The robot's hub motors end in a flat aluminium cover with six screws in it. We need a cap that hides the screws and keeps dirt out of their sockets. Measured from the wheel's axis, the cover is flat out to a radius of 78 mm. Its M4 screws sit flush at radius 70.5, every 60°. Three plain 4 mm holes, 4 deep, lie midway between screws at the same radius, every 120°. The tyre starts at radius 79.

The cap turns with the wheel at up to 180 rpm, brushes against walls and sees sun, road salt and hoses. It may stand at most 6 mm above the cover, because it sets the robot's width. The cover is opened only for a rare bearing change, so the cap may be lost then. We use 1,200 a year.

A thin disc that is seen, weathered and needed 1,200 times a year suits injection moulding, and ASA stands the sun without paint.

The disc is 154 mm across, which covers the screws and stays 2 mm inside the tyre. It is only 4 mm high. Apart from the pegs the wall is about 2 mm throughout, stepped into raised rings, so the cap is stiffer than a flat sheet of that thickness.

It touches the cover on two lands, one at the rim and one between radii 48.6 and 54.4, and these take the adhesive. Between them the back is hollow by 2 mm. Three 3.8 mm pegs reach 3.6 mm into the 4 mm holes. They centre the cap while the glue sets and stop short of the holes' ends. Solid pegs would be nearly twice as thick as the wall they stand on, and each would leave a sink mark in the face that is seen. So each peg has a 1.8 mm hole, 5.6 mm deep from its tip, which ends level with the back of the wall and leaves about 1 mm of plastic round it. Half a degree of draft, inside and out, lets the pegs leave the mould, and narrows them from 3.8 mm at the foot to 3.7 at the tip. Taking the cap off will probably break it, which the brief allows.

The part in CadQuery (millimetres):

```python
"""Hub cap. z runs outward along the wheel's axis from the middle of the tyre; the cover's face lies at z = 23."""

import math
import cadquery as cq

RIM_Z = 19
COVER_Z = 23
COVER_SCREW_R = 70.5
PEG_ANGLES = (30, 150, 270)


def tan(degrees):
    return math.tan(math.radians(degrees))


def polar(r, degrees):
    return r * math.cos(math.radians(degrees)), r * math.sin(math.radians(degrees))


def turned(points):
    """A round piece from half of its section, as (radius, z)."""
    return cq.Workplane("XZ").polyline(points).close().revolve(360, (0, 0), (0, 1))


CAP_FACE = [(77, COVER_Z), (77, 25.6), (74.5, 27), (56, 27), (53, 25.6), (52.6, 24.8), (50.4, 24.8), (50, 26.2), (48.5, 27), (18.5, 27), (17, 25.8), (0, 25.8)]
CAP_BACK = [(0, 23.8), (17.8, 23.8), (19.3, 25), (47.8, 25), (48.6, COVER_Z), (54.4, COVER_Z), (56.6, 25), (74, 25), (74.8, COVER_Z)]

peg = cq.Solid.makeCone(1.9 - 6 * tan(0.5), 1.9, 6)
core = cq.Solid.makeCone(0.9, 0.9 - 5.6 * tan(0.5), 5.6)
places = cq.Workplane("XY", origin=(0, 0, RIM_Z + 0.4)).pushPoints([polar(COVER_SCREW_R, a) for a in PEG_ANGLES])

cap = (
    turned(CAP_FACE + CAP_BACK)
    .union(places.eachpoint(lambda loc: peg.moved(loc), True))  # pegs that locate the cap on the outer cover
    .cut(places.eachpoint(lambda loc: core.moved(loc), True))  # cored to the back of the wall, against sink marks
)

result = cap
```
